Two filament spools hang side by side in a sheet-steel bay, each on an axle that sticks out from the bay's back wall. That wall is only 1.5 mm thick. Design the piece behind it that takes the axles.

- Back wall: 604 long between the bay's ends.
- Axles: 149 and 455 from the wall's front end, at one height.
- Each axle ends in an M8 stud through a 9 mm hole in the wall. The stud reaches 12 past the wall's front face; its first 2.5 have no thread. A 22 mm collar bears on the front face.
- Load per axle: 4 kg, centred 70 in front of the wall, so 2.7 N m.
- Room behind the wall: 33 deep.

The bay is of weldable steel, coated after welding, and runs at 50 °C. Axles must come out for service. Needed: 60 a year.

On its own, a 1.5 mm wall would flex under 2.7 N m at each axle, and the spools would droop. I put a 40 x 10 mm flat bar of S235 behind it, welded to the wall over the full 604 mm. One bar serves both axles and keeps them in line.

The 10 mm thickness follows from the stud. It reaches 10.5 mm past the wall's rear face, the first 1 mm unthreaded, so the M8 holes get about 9 mm of thread. They are tapped right through.

The 40 mm height spreads the tilting moment: 2.7 N m over 40 mm is a pair of forces of about 70 N at the bar's edges.

The bar is sawn from stock flat, and drilled and tapped at 149 and 455 mm. It is powder coated with the bay, its threads masked.

The part in build123d (millimetres):

```python
"""Axle bar. The wall's front end is at y = 118, its rear face at x = 0, and the axles' height at z = 0."""

from build123d import *

D = 840
YC = D / 2
BAY_Y = (118, 722)
SPOOL_Y = (YC - 153, YC + 153)
AXLE_STUD = 8
AXLE_BAR_T, AXLE_BAR_W = 10, 40
X, Y, Z = Vector(1, 0, 0), Vector(0, 1, 0), Vector(0, 0, 1)
AXES = {"x": X, "y": Y, "z": Z}
CUT = Mode.SUBTRACT


def about(middle, size):
    return middle - size / 2, middle + size / 2


def raise_sketch(axis, sketch, span, mode=Mode.ADD):
    """Extrudes a sketch along an axis, between two levels."""
    plane = {"x": Plane.YZ.offset(min(span)), "y": Plane.XZ.offset(-min(span)), "z": Plane.XY.offset(min(span))}[axis]
    extrude(plane.location * sketch, amount=max(span) - min(span), dir=AXES[axis], mode=mode)


def block(x, y, z, mode=Mode.ADD):
    with Locations((sum(x) / 2, sum(y) / 2, sum(z) / 2)):
        Box(abs(x[1] - x[0]), abs(y[1] - y[0]), abs(z[1] - z[0]), mode=mode)


def rod(axis, d, places, span, mode=Mode.ADD):
    with BuildSketch(mode=Mode.PRIVATE) as outline:
        with Locations(*places):
            Circle(d / 2)
    raise_sketch(axis, outline.sketch, span, mode)


def drill(axis, d, places, span):
    rod(axis, d, places, span, CUT)


with BuildPart() as bar:
    block((0, AXLE_BAR_T), BAY_Y, about(0, AXLE_BAR_W))
    drill("x", AXLE_STUD, [(y, 0) for y in SPOOL_Y], (0, AXLE_BAR_T))

result = bar.part
```
